On the flat roof of a racing-size quadcopter, a strapped 250 g battery must not slide or chafe while the craft pulls 8 g, about 20 N, in dust and on wet grass. With x sideways and y aft from the craft's centre, the roof is 26 mm wide at its narrowest; a camera mount ends at y -54 and a socket cover starts at y 42.7, flush screws with 6.8 mm heads at (±11, -6) and (±11, 44) must stay reachable, and four 2 mm air slots must stay open, one from (-3.6, -24) to (2.4, -14) and three from (2.8, y) to (-1.2, y + 3.6) with y at 3.5, 8.5 and 13.5. We need 3,000 a year.

Grip and a little give are the whole job, so this is 1.5 mm self-adhesive rubber. It has one thickness and no features in height, which makes die cutting the direct way to form it.

The pad runs from y = -52 to 40, between the mount and the socket cover, and is 21.3 mm across at its widest, inside the 26 mm roof. At y = -6 it narrows to pass between the two flush screws, with 0.2 mm to spare on the tighter side, and it ends ahead of the rear pair. The roof can therefore come off without peeling the pad.

One long channel keeps the rubber off all four air slots and runs forward into the front fork over its full width, from x = -5.5 to 4.2. A window with a closed rim would not do, because the battery on top would shut the air in. The three rear slots reach the fork only through the channel's neck between the flush screws, so the neck takes all the width it can: from x = -2.8 to 4.2, with 3.2 mm of rubber left on each side. That gives the air a way out 1.5 mm high and at least 7 mm wide from every slot, and the pad stays in one piece, joined by 5.6 mm of rubber ahead of the rear fork. The narrowest strip beside the channel is 3.2 mm, wide enough to be handled and stuck down without tearing. Both ends are forked. All corners have a 0.5 mm radius.

The part in OpenSCAD (millimetres):

```openscad
// Battery pad.

$fn = 96;

pad_t = 1.5;
pad_edge = [[-10.5, -49.5], [-10.5, -18], [-6, -11.5], [-6, -1], [-9.5, 3], [-9.5, 35], [-6.5, 40], [-2.8, 40], [-2.8, 29.5], [3, 26],
            [3, 40], [7.5, 40], [10, 36], [10, 1.5], [7.4, -0.5], [7.4, -11], [10.8, -15.5], [10.8, -50.5], [7.5, -52], [7.5, -44],
            [4.2, -42], [4.2, 17], [-2.8, 23], [-2.8, -14], [-5.5, -21.5], [-5.5, -44.5]];  // the air channel opens into the front fork

// A polygon with all its corners, inner and outer, rounded by r.
module figure(points, r) {
    offset(r = r)
        offset(r = -2 * r)
            offset(delta = r)
                polygon(points);
}

linear_extrude(pad_t)
    figure(pad_edge, r = 0.5);
```
